- Joins a palletizing robot's slewing and shoulder drives.
- Datum: slewing axis and its reducer's face, z = 0: 210 mm pilot, 22 mm deep, twelve M10 on 230 mm. A still 50 mm cable tube stands on the axis.
- Slewing motor: shaft down, 96 mm behind the axis, seat at z = 102; 136 mm wheel on the axis.
- Shoulder axis: level, 185 mm ahead, z = 217. Its reducer seats 68 mm to one side: 226 mm pilot, sixteen M10 on 247 mm.
- Shoulder motor: other side, seat 40 mm out, 108 mm from the shoulder axis, behind it, 26° below level; 172 × 22 mm wheel.
- Both motors: 110 mm pilot, four M8 on 165 mm.
- Wheel bearings: 65 × 85 × 10 mm from z = 78 on the slewing axis, with the tube's 65 mm seal from z = 92; 25 × 47 × 12 mm on the shoulder axis, from 16 mm out on the motor's side.
- On top: a cable collar round the slewing axis, two M5 108 mm apart, and a conduit clamp 117 mm out on the shoulder reducer's side, two M6 44 mm apart. Gauge pins, 8 mm in the foot and 4 mm in the shoulder, find the axes' zeros.
- The foot turns in a 308 mm opening. A 20 mm stop pin sits at 137 mm radius.
- Both gear pairs run in grease. Loads: 4,900 N m tilt, 4,000 N m at the shoulder, 5,800 N m about the slewing axis at the stop.
- 120 a year.

Four drive seats and two grease-tight gear rooms have to keep their places under nearly 5 kN m. A weldment would need many seams to be tight and straight, so this is one casting. Ductile iron adds toughness for the blow at the stop pin.

- The turntable is 300 mm across, which leaves 4 mm in the opening.
- The shoulder's outline is drawn taut round the reducer and the motor. It is hollow for 44 mm of its width, enough for the 22 mm wheel, with walls of about 16 mm round the edge.
- The slewing wheel has a room of its own, 144 mm across. The wall between the two is 16 mm beside the wheel and 8 mm at its thinnest, by the tube's seal, so each keeps its grease.
- The mould parts on the upright plane that holds the slewing axis and stands square to the shoulder's. Level tops fall away from it by 1.5°, so the pattern draws.
- All seats are milled from four sides. Four 8.5 mm holes in the turntable hold the casting down for that.

CAD program (build123d, mm):

```python
"""Swivel. J1 is the slewing axis, J2 the shoulder's. x runs ahead, y along J2 toward its motor, and z up from the floor: the slewing reducer's face, the brief's z = 0, lies at 1098."""

import functools
import math
from collections import namedtuple
from build123d import *

X, Y, Z = Vector(1, 0, 0), Vector(0, 1, 0), Vector(0, 0, 1)
PITCH = {3: 0.5, 4: 0.7, 5: 0.8, 6: 1, 8: 1.25, 10: 1.5, 12: 1.75, 16: 2}
DRAFT = 1.5
LEAD_IN = 0.5
BONDED = 0.03  # play of ground and turned seats for retaining compound
Bolts = namedtuple("Bolts", "size length circle count start")
Holes = namedtuple("Holes", "kind face spots d depth pitch extra sink point", defaults=(0, 0, None, 0))
Seat = namedtuple("Seat", "face steps")
Gear = namedtuple("Gear", "module teeth width bore key hub")
Servo = namedtuple("Servo", "side length corner flange pilot bolts shaft collar key socket")
Dowel = namedtuple("Dowel", "d length out angle")
Reducer = namedtuple("Reducer", "ratio flange pilot nose output core case_bolts output_bolts cord race dowel")


def facing(way, x=0, y=0, z=0):
    """A plane through a point that looks along one of the axes."""
    return Plane((x, y, z), x_dir=Y if way.X else X, z_dir=way)


def ring(bolts):
    turns = [math.radians(bolts.start + 360 * k / bolts.count) for k in range(bolts.count)]
    return [(bolts.circle / 2 * math.cos(a), bolts.circle / 2 * math.sin(a)) for a in turns]


def tapped(face, spots, size, depth, pitch=None):
    """Blind tapped holes, drilled two and a half pitches deeper than their thread."""
    return Holes("tap", face, spots, size, depth, pitch or PITCH[size], 2.5 * (pitch or PITCH[size]))


def tapped_through(face, spots, size, depth, pitch=None):
    return Holes("tap", face, spots, size, depth, pitch or PITCH[size])


def dowel_spot(pin):
    return ring(Bolts(pin.d, pin.length, 2 * pin.out, 1, pin.angle))


def dowel_hole(face, pin, through=0):
    """A reamed hole for half of a dowel, or one through a wall of that thickness."""
    return Holes("ream", face, dowel_spot(pin), pin.d, through or pin.length / 2 + 0.5, extra=0 if through else 1)


def zero_hole(way, x=0, y=0, z=0):
    """One of a pair on the two links of a joint: at the joint's zero, the two pins of the mastering gauge enter both"""
    return Holes("ream", facing(way, x, y, z).offset(1), [(0, 0)], 4, 6, extra=1, point=1.15)


def housing(bearing):
    """The seat of a ball bearing's outer ring: M7, or with play for retaining compound."""
    d = BEARINGS[bearing][1]
    return d + BONDED if bearing in SLID_IN else d - (0.01 if d <= 50 else 0.02)


def centres(*gears):
    return sum(gear.module * gear.teeth for gear in gears) / 2


SHOULDER_OUT, SHOULDER_UP = 185, 1315
J1_SERVO = Servo(140, 200, 20, 14, (110, 5), Bolts(8, 30, 165, 4, 45), (24, 49.5), (30, 12), 8, 72)
J2_SERVO = J1_SERVO._replace(length=150, socket=54)
J1_REDUCER = Reducer(69, (250, 22), (210, 22), (210, 50), (176, 58), 78, Bolts(10, 40, 230, 12, 15), Bolts(12, 40, 146, 8, 22.5), 3, (200, 26), Dowel(10, 24, 73, 0))
J2_REDUCER = Reducer(117, (266, 22), (226, 44), (206, 42), (170, 48), 38, Bolts(10, 40, 247, 16, 11.25), Bolts(12, 40, 136, 12, 15), 3, (196, 18), Dowel(8, 20, 68, 0))
MAIN_PINION = Gear(2, 30, 24, 24, 8, (40, 14))
J2_PINION = MAIN_PINION._replace(teeth=24)
J1_WHEEL = Gear(2, 66, 22, 70, 8, None)
J2_WHEEL = Gear(2, 84, 22, 30, 8, None)
BEARINGS = {"6813": (65, 85, 10), "6005": (25, 47, 12), "6001": (12, 28, 8), "6900": (10, 22, 6), "6801": (12, 21, 5), "6808": (40, 52, 7), "71804": (20, 32, 7)}
SLID_IN = ("6813", "6005", "6808")  # pressed on beside the reducers' wheels, they slide into their seats, where a removable retaining compound holds them
SADDLE_SCREWS = [(0, -22), (0, 22)]
J1_SEAT, J1_MOTOR_UP = 1098, 1200
J1_STOP, J1_STOP_OUT, J1_STOP_DEEP = (20, 46), 137, 34
J1_ZERO = Dowel(8, 0, 138, -90)  # at J1's zero a gauge pin drops through the turntable into the base
CABLE_TUBE = (50, 45)
GREASE_PLUG = (10, 10)
J1_SEAL = (CABLE_TUBE[0], 65, 7)  # DIN 3760
J1_BEARING_UP = 1176
J1_SEAL_UP = 1190
J1_MOTOR_OUT, J1_MOTOR_CLEAR = -centres(MAIN_PINION, J1_WHEEL), J1_SERVO.side / 2 + 2
TURNTABLE, TURNTABLE_TOP = 300, 1141
GEAR_DOME, MOTOR_BLOCK = (168, 1195), (-169, 146)  # the dome: across, top; the block under the J1 motor: its back, its width
SHOULDER, SHOULDER_BACK, SHOULDER_CORNER, SHOULDER_ROUND = 290, 21, 34, (26, 8)
J2_SEAT, SHOULDER_SIDE, J2_MOTOR_SIDE, J2_MOTOR_PAD = -68, 37, 40, 134
J2_RIM = (280, 24)
J2_MOTOR_ANGLE = 26  # under the level, behind the axis
J2_MOTOR_AT = Vector(SHOULDER_OUT, J2_MOTOR_SIDE, SHOULDER_UP) - X.rotate(Axis.Y, -J2_MOTOR_ANGLE) * centres(J2_PINION, J2_WHEEL)
J2_BEARING_SIDE = 16
GREASE_OUT, J1_GREASE_UP = 83, 1162
SWIVEL_TOP, TURNTABLE_RIDGE = J1_MOTOR_UP + 4, TURNTABLE_TOP + 3  # on the parting plane
COLLAR_BOLTS = Bolts(5, 16, 108, 2, 90)
FOOT_CLAMP_OUT = 117  # the conduit starts in a clamp on the turntable
FOOT_PAD = Plane((0, -FOOT_CLAMP_OUT, TURNTABLE_RIDGE - FOOT_CLAMP_OUT * math.tan(math.radians(DRAFT))), x_dir=-X, z_dir=Z.rotate(Axis.X, DRAFT))
PINION_ROOM = (72, 64)
J2_ROOM, SHOULDER_WALL = (-32, 12), 16  # the hollow in the shoulder, from side to side
J1_FACE, J2_FACE = facing(-Z, z=J1_SEAT), facing(-Y, SHOULDER_OUT, J2_SEAT, SHOULDER_UP)
J1_MOTOR_FACE, J2_MOTOR_FACE = facing(Z, J1_MOTOR_OUT, 0, J1_MOTOR_UP), facing(Y, *J2_MOTOR_AT)
J1_BORES = Seat(J1_FACE, [(J1_REDUCER.pilot[0], J1_REDUCER.pilot[1] + 2), (144, J1_BEARING_UP - 1 - J1_SEAT), (housing("6813"), J1_BEARING_UP + BEARINGS["6813"][2] - J1_SEAT),
                          (73, J1_SEAL_UP - 1 - J1_SEAT), (J1_SEAL[1], J1_SEAL_UP + J1_SEAL[2] - J1_SEAT), (CABLE_TUBE[1], J1_MOTOR_UP + 7 - J1_SEAT)])
J2_BORES = Seat(J2_FACE.offset(J2_RIM[1]), [(J2_REDUCER.flange[0] + 2, J2_RIM[1]), (J2_REDUCER.pilot[0], J2_RIM[1] + J2_ROOM[0] - J2_SEAT)])
J2_FLOOR = Seat(facing(-Y, SHOULDER_OUT, J2_ROOM[1], SHOULDER_UP), [(180, J2_BEARING_SIDE - 1 - J2_ROOM[1])])
J2_BEARING_SEAT = Seat(facing(-Y, SHOULDER_OUT, J2_BEARING_SIDE - 1, SHOULDER_UP), [(housing("6005"), BEARINGS["6005"][2] + 1), (38, BEARINGS["6005"][2] + 3)])
J1_MOTOR_BORES, J2_MOTOR_BORES = (Seat(face, [(J1_SERVO.pilot[0], J1_SERVO.pilot[1] + 1), (PINION_ROOM[0], deep)]) for face, deep in ((J1_MOTOR_FACE, PINION_ROOM[1]), (J2_MOTOR_FACE, J2_MOTOR_SIDE - J2_ROOM[1])))
CLAMP_HOLES = Holes("drill", J1_FACE, ring(J1_REDUCER.case_bolts)[2:4] + ring(J1_REDUCER.case_bolts)[8:10], 8.5, TURNTABLE_TOP + 4 - J1_SEAT)  # to hold it on the mill
GREASE_HOLES = tapped_through(facing(Y, SHOULDER_OUT, SHOULDER_SIDE, SHOULDER_UP), [(0, GREASE_OUT), (0, -GREASE_OUT)], GREASE_PLUG[0], SHOULDER_SIDE - J2_BEARING_SIDE + 1)
J1_FILLER = tapped_through(facing(Y, 0, GEAR_DOME[0] / 2, J1_GREASE_UP), [(0, 0)], GREASE_PLUG[0], (GEAR_DOME[0] - J1_BORES.steps[1][0]) / 2 + 0.5)
HARNESS_TAPS = [tapped(facing(Z, z=SWIVEL_TOP), ring(COLLAR_BOLTS), COLLAR_BOLTS.size, 12), tapped(FOOT_PAD, SADDLE_SCREWS, 6, 11.5)]
SWIVEL_HOLES = [tapped(J1_FACE, ring(J1_REDUCER.case_bolts), 10, 21), tapped(J2_FACE, ring(J2_REDUCER.case_bolts), 10, 21),
                tapped(J1_MOTOR_FACE, ring(J1_SERVO.bolts), 8, 18.5), tapped(J2_MOTOR_FACE, ring(J2_SERVO.bolts), 8, 18.5), GREASE_HOLES, CLAMP_HOLES,
                Holes("ream", J1_FACE, [(J1_STOP_OUT, 0)], J1_STOP[0], J1_STOP_DEEP, extra=2), J1_FILLER]
SWIVEL_ZEROS = [dowel_hole(J1_FACE, J1_ZERO, TURNTABLE_TOP + 1 - J1_SEAT), zero_hole(X, SHOULDER_OUT + SHOULDER / 2 - 1, -40, SHOULDER_UP)]


def chamfered(profile):
    """The corners of a half section, with its chamfers cut."""
    points = []
    for k, (r, z, *cut) in enumerate(profile):
        here = Vector(r, z)
        ends = [Vector(*profile[(k + step) % len(profile)][:2]) for step in (-1, 1)]
        points += [tuple(here + (end - here).normalized() * cut[0])[:2] for end in ends] if cut and cut[0] > 0 else [(r, z)]
    return points


def outline(points, plane=Plane.XY):
    with BuildSketch(plane) as sketch:
        with BuildLine():
            Polyline(*points, close=True)
        make_face()
    return sketch.sketch


def rounded(points, plane=Plane.XY):
    """A polygon of (x, y, corner radius)."""
    with BuildSketch(plane) as sketch:
        add(outline([p[:2] for p in points]))
        for x, y, radius in points:
            if radius:
                fillet(sketch.vertices().sort_by_distance((x, y))[0], radius)
    return sketch.sketch


def half(profile):
    rounds = {(r, z): -cut[0] for r, z, *cut in profile if cut and cut[0] < 0}
    return rounded([(*point, rounds.get(point, 0)) for point in chamfered(profile)], Plane.XZ)


def disc(plane, d):
    with BuildSketch(plane) as sketch:
        Circle(d / 2)
    return sketch.sketch


def slab(plane, x, y, corner=0):
    with BuildSketch(plane) as sketch:
        RectangleRounded(x, y, corner) if corner else Rectangle(x, y)
    return sketch.sketch


def round_body(profile, plane=Plane.XY):
    with BuildPart() as body:
        revolve(half(profile), Axis.Z)
    return plane.location * body.part.solid()


def bore(*features):
    """Cuts patterns of holes and stepped seats into the part that is being built."""
    for feature in features:
        if isinstance(feature, Seat):
            profile, top = [(0, 0)], 0
            for d, depth in feature.steps:
                profile += [(d / 2 + LEAD_IN, -top), (d / 2, -top - LEAD_IN), (d / 2, -depth)]
                top = depth
            tool, spots = round_body([*profile, (0, -top)]), [(0, 0)]
        else:
            r, core, end = feature.d / 2, (feature.d - feature.pitch) / 2, -feature.depth - feature.extra
            if feature.sink and feature.sink[1]:
                mouth = [(0, 0), (feature.sink[0] / 2, 0), (feature.sink[0] / 2, -feature.sink[1]), (r, -feature.sink[1])]
            elif feature.sink:
                mouth = [(0, 2), (feature.sink[0] / 2 + 2, 2), (r, r - feature.sink[0] / 2)]
            else:
                mouth = [(0, 0), (r, 0)]
            shank = [(r, -feature.depth), (core, -feature.depth), (core, end)] if feature.pitch and feature.extra else [(r, end)]
            tool, spots = round_body([*mouth, *shank, (0, end - feature.point)]), feature.spots
        add([feature.face.location * Pos(*spot) * tool for spot in spots], mode=Mode.SUBTRACT)


def tapering(sketch, plane, ahead, behind):
    """Adds a sketch on the parting plane, drawn out to both sides with draft."""
    for way, length in ((plane.z_dir, ahead), (-plane.z_dir, behind)):
        extrude(sketch, length, dir=way, taper=DRAFT)


def shoulder_outline():
    """The shoulder's side, drawn taut round three circles: that of J2, one behind its motor, and one in the turntable."""
    small = SHOULDER_CORNER
    circles = [(Vector(SHOULDER_OUT, SHOULDER_UP), SHOULDER / 2), (Vector(SHOULDER_BACK + small, J2_MOTOR_AT.Z + J2_SERVO.side / 2 + 4 - small), small),
               (Vector(SHOULDER_BACK + small, TURNTABLE_TOP + 6), small)]
    normals = [(b - a).normalized().rotate(Axis.Z, -math.degrees(math.acos((r - s) / (b - a).length))) for (a, r), (b, s) in zip(circles, circles[1:] + circles[:1])]
    with BuildSketch(Plane.XZ) as side:
        with BuildLine():
            for k, (centre, radius) in enumerate(circles):
                after, reach = circles[(k + 1) % 3]
                TangentArc(centre + normals[k - 1] * radius, centre + normals[k] * radius, tangent=normals[k - 1].rotate(Axis.Z, 90))
                Line(centre + normals[k] * radius, after + normals[k] * reach)
        make_face()
    return side.sketch


def roof(top):
    """All that lies under a ridge on the swivel's parting plane, which gives level faces their draft."""
    eaves = top - math.tan(math.radians(DRAFT)) * TURNTABLE
    return outline([(-TURNTABLE, J1_SEAT), (TURNTABLE, J1_SEAT), (TURNTABLE, eaves), (0, top), (-TURNTABLE, eaves)], Plane.YZ)


@functools.cache
def swivel_skin():
    foot, top, pad_half = TURNTABLE_TOP - 10, SWIVEL_TOP, J2_MOTOR_PAD / 2 + 2
    with BuildPart() as shoulder:
        tapering(shoulder_outline(), Plane.XZ, -J2_SEAT, SHOULDER_SIDE)
        for side, radius in zip((-1, 0), SHOULDER_ROUND):
            fillet(shoulder.faces().sort_by(Axis.Y)[side].edges(), radius)
    with BuildPart() as turntable:
        extrude(disc(facing(Z, z=J1_SEAT), TURNTABLE), top - J1_SEAT)
        extrude(roof(TURNTABLE_RIDGE), TURNTABLE, both=True, mode=Mode.INTERSECT)
    with BuildPart() as dome:
        extrude(disc(facing(Z, z=foot), GEAR_DOME[0]), top - foot)
        extrude(disc(facing(Z, J1_MOTOR_OUT, 0, foot), PINION_ROOM[0] + 24), top - foot)
        extrude(roof(GEAR_DOME[1]), TURNTABLE, both=True, mode=Mode.INTERSECT)
    with BuildPart() as motor_block:
        tapering(outline([(MOTOR_BLOCK[0], top + 4), (MOTOR_BLOCK[0], top - 32), (J1_MOTOR_OUT - 10, foot), (10, foot), (10, top + 4)], Plane.XZ), Plane.XZ, MOTOR_BLOCK[1] / 2, MOTOR_BLOCK[1] / 2)
        extrude(disc(facing(Z, z=foot), J1_SEAL[1] + 16), top - foot)
        extrude(roof(top), TURNTABLE, both=True, mode=Mode.INTERSECT)
    with BuildPart() as gusset:
        tapering(outline([(SHOULDER_OUT / 2, foot + 3), (SHOULDER_OUT, foot + 3), (SHOULDER_OUT, foot + 45), (SHOULDER_OUT / 2, foot + 45)], Plane.XZ), Plane.XZ, -J2_SEAT - 6, SHOULDER_SIDE - 6)
        extrude(disc(facing(Z, z=foot - 1), TURNTABLE - 2), top - foot, mode=Mode.INTERSECT)
    with BuildPart() as swivel:
        add([shoulder.part, turntable.part, gusset.part, dome.part, motor_block.part])
        tapering(slab(Plane.XZ.shift_origin((J2_MOTOR_AT.X + 1.5, 0, J2_MOTOR_AT.Z - 15)), 2 * pad_half + 1, 2 * pad_half + 30, 12), Plane.XZ, 50, SHOULDER_SIDE)
        extrude(slab(J2_MOTOR_FACE, J2_MOTOR_PAD, J2_MOTOR_PAD, 11), SHOULDER_SIDE - J2_MOTOR_SIDE - 1)
        extrude(disc(J2_FACE.offset(-18), J2_RIM[0]), J2_RIM[1] + 18, taper=DRAFT)
    return swivel.part


@functools.cache
def shoulder_room():
    """The hollow round the gears of J2, which keeps a wall to those of J1."""
    with BuildPart() as room:
        with BuildSketch(facing(-Y, y=J2_ROOM[0])) as side:
            add(Plane.XZ.to_local_coords(shoulder_outline()))
            offset(amount=-SHOULDER_WALL)
            with Locations((0, J1_SEAT)):
                Rectangle(J1_BORES.steps[1][0] + 2 * SHOULDER_WALL, 2 * (J1_MOTOR_UP - J1_SEAT), mode=Mode.SUBTRACT)
            fillet(side.vertices().filter_by(lambda corner: corner.Y < J1_MOTOR_UP + 1), 6)
        extrude(side.sketch, J2_ROOM[1] - J2_ROOM[0], dir=Y)
        fillet(room.edges().filter_by(Plane.XZ), 5)
    return room.part


with BuildPart() as swivel:
    add(swivel_skin())
    add(shoulder_room(), mode=Mode.SUBTRACT)
    extrude(slab(J1_MOTOR_FACE.shift_origin(J1_MOTOR_FACE.origin + X * (J1_MOTOR_CLEAR - TURNTABLE / 2)), TURNTABLE, TURNTABLE), 10, mode=Mode.SUBTRACT)
    bore(J1_BORES, J2_BORES, J2_FLOOR, J2_BEARING_SEAT, J1_MOTOR_BORES, J2_MOTOR_BORES, *SWIVEL_HOLES, *SWIVEL_ZEROS, *HARNESS_TAPS)

result = swivel.part
```
